Each suction cup of a lifter slides on two screws, and each screw needs a guide in the cup's bracket.

The screw's shoulder is 10 mm in diameter, and its 16 mm head rests on the bracket's far face when the cup hangs. The bracket is 10 mm thick with a reamed 14 mm hole. On the near side a spring, 17 mm inside, fills the 20 mm between bracket and cup plate. The cup may move 5 mm towards the bracket and must then meet a firm stop. The spring mustn't take that blow.

With an upright pane each guide carries 490 N sideways, acting at the glass, 47 mm from the bracket's near face. It gets rain and dust and perhaps no grease. We need 2,400 a year.

The guide has to slide without care, resist tipping and serve as the stop. Phosphor bronze runs on a steel screw with little grease and doesn't rust. A plain round part with one shoulder is quick to turn from bar.

The sleeve stands 15 mm out of the bracket. That leaves exactly 5 mm to the cup plate, so its end is the stop. At 16 mm outside it fits in the spring with 0.5 mm all round, and its shoulder against the bracket takes the blow.

The seat is 14.05 mm, a heavy press fit that closes the bore there by about 0.04 mm of its 0.3 mm play. It is 9.5 mm long, 0.5 mm short of the bracket's far face, so the screw's head rests on the bracket and can't push the bush out.

That makes 24.5 mm of guide on a 10 mm screw, which keeps the edge pressure from tipping at about 25 MPa. The bore is 10.3 mm, so grit and a slight misalignment don't jam it. Small chamfers lead in the press fit and the screw.

CAD program (OpenSCAD, mm):

```openscad
// Guide bush.

$fn = 96;

LEAD_IN = 0.5;
CUP_FLOAT = 5;
CUP_SPRING_L = 20;
BRACKET_T = 10;
GUIDE_BUSH_D = 16;
GUIDE_SEAT_D = 14;
GUIDE_BORE = 10.3;
GUIDE_PRESS = 0.05;

sleeve = CUP_SPRING_L - CUP_FLOAT;
seat_d = GUIDE_SEAT_D + GUIDE_PRESS;
seat_l = BRACKET_T - LEAD_IN;

module bush() {
    rotate_extrude()
        polygon([
            [GUIDE_BORE / 2, -sleeve],
            [GUIDE_BUSH_D / 2 - LEAD_IN, -sleeve],
            [GUIDE_BUSH_D / 2, -sleeve + LEAD_IN],
            [GUIDE_BUSH_D / 2, 0],
            [seat_d / 2, 0],
            [seat_d / 2, seat_l - LEAD_IN],
            [seat_d / 2 - LEAD_IN, seat_l],
            [GUIDE_BORE / 2 + LEAD_IN, seat_l],
            [GUIDE_BORE / 2, seat_l - LEAD_IN]
        ]);
}

bush();
```
